- Back of a toy tarantula; closes the body from above. 100,000 a year.
- Datum: floor under the waist, X forward, Y left, mm.
- Seam with lower body: z 21.5 behind x -20, 15.5 ahead of x 3, sloping between. Lower body's half widths there: about 22 at x -36, 12 at x 3, 18.5 at x 24. Behind x -2 its lip stands 1.2 above the seam, inside the shell, with its outer face 0.8 in from the lower body's side.
- Four 2 mm tapping screws from below, 4.8 past the seam, at (-40, ±16.7) and (45.8, ±6.2).
- Holds limb pegs, 3 to 3.2 diameter, tops z 19, at (33.8, ±14.3), (26, ±14.8), (18.2, ±14.5), (11.3, ±11.9), (42.3, ±11.3); 35 N sideways each.
- Receiver window: 12.4 diameter at x -22; its 15 mm flange tops out at z 45.4.
- Eye pins: eight, 1.1 diameter, 2.2 apart round x 44, on a plate topping out at z 26.8.
- Switch at (-24, -16.2), top z 19.7, needs holding down.
- Contents reach z 30.2 from x -13 to 13, and z 31.9 at x -11.

This is one visible skin that must also hold the limbs, the window, the eyes and the switch, so I mould it in ABS, which is tough, takes a matt brown coat and glues well. The wall is 1.4 mm. The back draws straight up from the seam, with 1.5 degrees of draft on its curved flanks.

Each limb peg gets a 5.3 mm socket with a 3.3 mm seat. That leaves 1 mm of wall, so I run every socket out into the side of the shell, which takes the 35 N. The screw posts are 4.2 mm with tapered pilot holes of about 1.6 mm; the two tall rear ones are tied to the wall by 1.1 mm ribs.

The window drops into a 12.6 mm hole from inside, and its flange glues against a flat seat at z 45.4. A flat pad at z 26.8 takes the eye plate, with 1.3 mm holes for the pins. One rib ends 0.1 mm above the switch and keeps it down.

CAD program (CadQuery, mm):

```python
"""Upper shell."""

import math
import cadquery as cq

DRAFT, RIB_DRAFT, CURVE_DRAFT = 1.0, 0.6, 1.5
WALL, RIB, PLAY = 1.2, 1.1, 0.1
SEAM = ((-20, 21.5), (3, 15.5))  # level round the abdomen, falling through the waist, level round the thorax
SEAM_HIGH, SEAM_LOW = SEAM[0][1], SEAM[1][1]
BACK = ((-66, 1.5, 22.5, 2.3), (-65, 6.5, 27, 2.3), (-63, 11, 31, 2.3), (-59, 16, 35.8, 2.3), (-53, 19.8, 40.5, 2.3), (-45, 22, 44.5, 2.3),
        (-36, 22.7, 47.2, 2.3), (-27, 22.3, 48.5, 2.3), (-19, 21, 48.4, 2.4), (-12, 19, 47, 2.5), (-6, 16.4, 43.6, 2.6), (-1, 13.8, 39, 2.7),
        (3, 12.6, 33.8, 2.7), (7, 14.2, 32.4, 2.7), (11, 16.5, 32.6, 2.4), (16, 18.5, 32.4, 2.2), (24, 19.3, 32.2, 2.1), (32, 18.7, 31.8, 2.1),
        (39, 17.2, 31.2, 2.1), (45, 14.9, 29.9, 2.3), (48.5, 12.6, 28, 2.4), (50.8, 8.4, 23.2, 2.4), (52.3, 1.5, 16.5, 2.4))
JAW_Y = 4.9
JAW = ((44, 3, 21, 2.4), (47, 5.2, 25.5, 2.4), (50.5, 5.5, 26, 2.4), (54, 5.2, 24, 2.4), (56.6, 3.8, 20.5, 2.4), (58.2, 1, 16.4, 2.4))
SHELL_WALL = 1.4
NUB_X, NUB_D, NUB_TOP = -62.4, 4.4, 34.5
DOME_X = -22
DOME_D = 12.4
DOME_SEAT = 45.4
DOME_FLANGE = 15
EYE_X, EYE_PITCH, EYE_D, EYE_SEAT, EYE_MOUND_R, EYE_MOUND_Z = 44, 2.2, 1.3, 26.8, 6.5, 24.2
EYES = [(i * EYE_PITCH, j * EYE_PITCH) for i, row in ((-1, (-1, 0, 1)), (0, (-1, 0, 1)), (1, (-0.5, 0.5))) for j in row]
PEG_SEAT = 3.3
SOCKET_D = 5.3
LEG_ROOTS = ((33.8, 14.3, 57), (26, 14.8, 85), (18.2, 14.5, 112), (11.3, 11.9, 140))
PALP_ROOT = (42.3, 11.3, 48)
SCREW_L = 6
PILOT = 1.6
BOSS_D = 4.2
SHELL_SCREWS = [(x, s * y, z) for x, y, z in ((-40, 16.7, SEAM_HIGH), (45.8, 6.2, SEAM_LOW)) for s in (1, -1)]
SWITCH_AT = (-24, -16.2, 19.7)
SWITCH_L = 8.5


def tan(degrees):
    return math.tan(math.radians(degrees))


def polar(r, degrees):
    return r * math.cos(math.radians(degrees)), r * math.sin(math.radians(degrees))


def block(x0, x1, y0, y1, z0, z1, draft, r=0.0, corners=None):
    """The rectangle at z1, growing toward z0 by the draft; r rounds the selected corners, or all."""
    def section(z, grow):
        sketch = cq.Sketch().rect(abs(x1 - x0) + 2 * grow, abs(y1 - y0) + 2 * grow)
        if r:
            sketch = sketch.vertices(corners).fillet(r + grow)
        return sketch.moved(cq.Location(cq.Vector((x0 + x1) / 2, (y0 + y1) / 2, z)))

    return cq.Workplane("XY").placeSketch(section(z0, tan(draft) * abs(z1 - z0)), section(z1, 0)).loft(ruled=True)


def post(x, y, z0, z1, d, draft=0.0):
    """Diameter d at z1, growing toward z0 by the draft."""
    base, way, high = cq.Vector(x, y, z0), cq.Vector(0, 0, z1 - z0), abs(z1 - z0)
    if draft:
        return cq.Solid.makeCone(d / 2 + tan(draft) * high, d / 2, high, base, way)
    return cq.Solid.makeCylinder(d / 2, high, base, way)


def bore(x, y, mouth, end, d, lead=0.3, draft=0.0):
    """A hole upward from its mouth, with a lead-in there."""
    return (
        cq.Workplane("XZ", origin=(x, y, 0))
        .polyline([(0, mouth), (d / 2 + lead, mouth), (d / 2, mouth + lead), (d / 2 - tan(draft) * (end - mouth), end), (0, end)])
        .close()
        .revolve(360, (0, 0, 0), (0, 1, 0))
    )


def pilot(x, y, mouth, end):
    """The cored hole for a tapping screw; it has its nominal size half way along the thread."""
    return bore(x, y, mouth, end, PILOT + tan(DRAFT) * (SCREW_L - WALL), draft=DRAFT)


def spaced(rows, count):
    """Rows at even steps, on curves that pass through the given ones and never overshoot them."""
    steps = [math.dist(a[:3], b[:3]) for a, b in zip(rows, rows[1:])]
    rates = [[(v - u) / h for u, v in zip(a, b)] for a, b, h in zip(rows, rows[1:], steps)]
    slopes = [rates[0], *([2 * p * q / (p + q) if p * q > 0 else 0 for p, q in zip(a, b)] for a, b in zip(rates, rates[1:])), rates[-1]]
    run, out = [0], []
    for h in steps:
        run.append(run[-1] + h)
    for i in range(count):
        s = i * run[-1] / (count - 1)
        k = min(sum(r <= s for r in run) - 1, len(steps) - 1)
        t, h = (s - run[k]) / steps[k], steps[k]
        out.append(tuple((1 + 2 * t) * (1 - t) ** 2 * a + t * (1 - t) ** 2 * h * p + t * t * (3 - 2 * t) * b + t * t * (t - 1) * h * q
                         for a, b, p, q in zip(rows[k], rows[k + 1], slopes[k], slopes[k + 1])))
    return out


def oval(degrees, n):
    """A point on the unit oval of fullness n: 2 is a circle, 6 nearly a square."""
    c, s = polar(1, degrees)
    r = (abs(c) ** n + abs(s) ** n) ** (-1 / n)
    return r * c, r * s


def inside(rows, wall):
    """The rows of the surface that lies one wall inside."""
    if not wall:
        return rows
    fine, out = spaced(rows, 600), []
    first, last = rows[0][0] + wall * 0.999, rows[-1][0] - wall * 0.999
    for k in range(61):
        x = (first + last - (last - first) * math.cos(k * math.pi / 60)) / 2
        near = [(row, math.sqrt(wall ** 2 - (row[0] - x) ** 2)) for row in fine if abs(row[0] - x) <= wall]
        out.append((x, min(row[1] - drop for row, drop in near), min(row[2] - drop for row, drop in near), near[len(near) // 2][0][3]))
    return tuple(out)


def hull(rows, base, wall=0.0, count=14):
    """A smooth half body along X that stands on base, a height or a function of x."""
    sections = []
    for x, half, crown, n in spaced(inside(rows, wall), count):
        foot = base(x) if callable(base) else base
        high = crown - foot
        lean = tan(CURVE_DRAFT) * abs(high)
        points = [cq.Vector(x, (half - lean * v) * u, foot + high * v) for u, v in (oval(15 * k, n) for k in range(13))]
        ways = [cq.Vector(0, -lean, way * high) * (math.pi / 12) for way in (1, -1)]
        sections.append(cq.Wire.assembleEdges([
            cq.Edge.makeSpline(points, tangents=ways, parameters=list(range(13)), scale=False),
            cq.Edge.makeLine(points[-1], points[0]),
        ]))
    return cq.Solid.makeLoft(sections)


def seam_blend(x):
    (x0, high), (x1, low) = SEAM
    return (high + low) / 2 - (high - low) / 2 * math.sin(math.pi * max(-0.5, min(0.5, (x - (x0 + x1) / 2) / (1.5 * (x1 - x0)))))


def back_base(x):
    return seam_blend(x) - 1.5


def seam_side(side, lift=0.0):
    """All that lies above (1) or below (-1) the seam."""
    line = [(x, z + lift) for x, z in ((-90, SEAM_HIGH), *SEAM, (90, SEAM_LOW))]
    return cq.Workplane("XZ").polyline([*line, (90, side * 80), (-90, side * 80)]).close().extrude(50, both=True)


def back(wall=0.0):
    """Abdomen, thorax and both jaws above the seam."""
    jaws = [hull(JAW, SEAM_LOW - 1.2 + s * 0.1, wall).moved(cq.Location(cq.Vector(0, s * JAW_Y, 0))) for s in (1, -1)]
    return hull(BACK, back_base, wall, 56).fuse(*jaws)


def roots():
    """Where each leg and palp is pegged, X pointing outward."""
    return [cq.Location((x, s * y, 0), (0, 0, s * angle)) for x, y, angle in (*LEG_ROOTS, PALP_ROOT) for s in (1, -1)]


def socket(z0, z1):
    """The boss round a leg's peg, run out into the side wall."""
    r = SOCKET_D / 2
    return block(-r, 8, -r, r, z0, z1, RIB_DRAFT, r - 0.1, "<X")


x, y, z = SWITCH_AT
rib_x = x + SWITCH_L / 2 - PLAY

fittings = cq.Workplane("XY")
for sx, sy, sz in SHELL_SCREWS:
    fittings = fittings.union(post(sx, sy, 45, sz, BOSS_D, DRAFT))
for sx, sy, sz in SHELL_SCREWS[:2]:
    fittings = fittings.union(block(sx - RIB / 2, sx + RIB / 2, sy, sy * 1.5, 45, sz + 2, RIB_DRAFT))  # ties to the wall
for at in roots():
    fittings = fittings.union(cq.Workplane(obj=socket(34, SEAM_LOW).val().moved(at)))
fittings = (
    fittings
    .union(post(DOME_X, 0, 52, DOME_SEAT, DOME_FLANGE + 1, DRAFT))
    .union(block(EYE_X - 3.7, EYE_X + 3.7, -4.6, 4.6, 34, EYE_SEAT, DRAFT, 1))
    .union(block(rib_x - RIB, rib_x, y - 1.8, y + 1.8, 48, z + PLAY, RIB_DRAFT))  # holds the switch down
    .union(block(rib_x - RIB + PLAY, rib_x - PLAY, y * 1.5, y, 48, SEAM_HIGH + 2, RIB_DRAFT))  # ties that rib to the wall
)
for at in roots():
    fittings = fittings.cut(cq.Workplane(obj=bore(0, 0, SEAM_LOW, 36, PEG_SEAT, draft=DRAFT).val().moved(at)))
fittings = fittings.cut(seam_side(1, -0.5).cut(hull(BACK, back_base, SHELL_WALL / 2, 56)))

nub_profile = (
    cq.Sketch()
    .polygon([(0, 24), (NUB_D / 2 + 0.5, 24), (NUB_D / 2, NUB_TOP), (0, NUB_TOP), (0, 24)])
    .vertices(cq.selectors.NearestToPointSelector((NUB_D / 2, NUB_TOP, 0)))
    .fillet(NUB_D / 2 - 0.2)
)
nub = cq.Workplane("XZ", origin=(NUB_X, 0, 0)).placeSketch(nub_profile).revolve(360, (0, 0, 0), (0, 1, 0))
eye_mound = cq.Workplane("XY", origin=(EYE_X - 0.6, 0, EYE_MOUND_Z)).sphere(EYE_MOUND_R, angle1=0)

shell = (
    cq.Workplane(obj=back())
    .union(nub)
    .union(eye_mound)
    .cut(seam_side(-1))
    .cut(cq.Workplane(obj=back(SHELL_WALL)))
    .union(fittings)
    .cut(post(DOME_X, 0, DOME_SEAT, 55, DOME_D + 2 * PLAY))
)
for ex, ey in EYES:
    shell = shell.cut(post(EYE_X + ex, ey, 35, EYE_SEAT, EYE_D, RIB_DRAFT))
for sx, sy, sz in SHELL_SCREWS:
    shell = shell.cut(pilot(sx, sy, sz, sz + 7.5))

result = shell
```
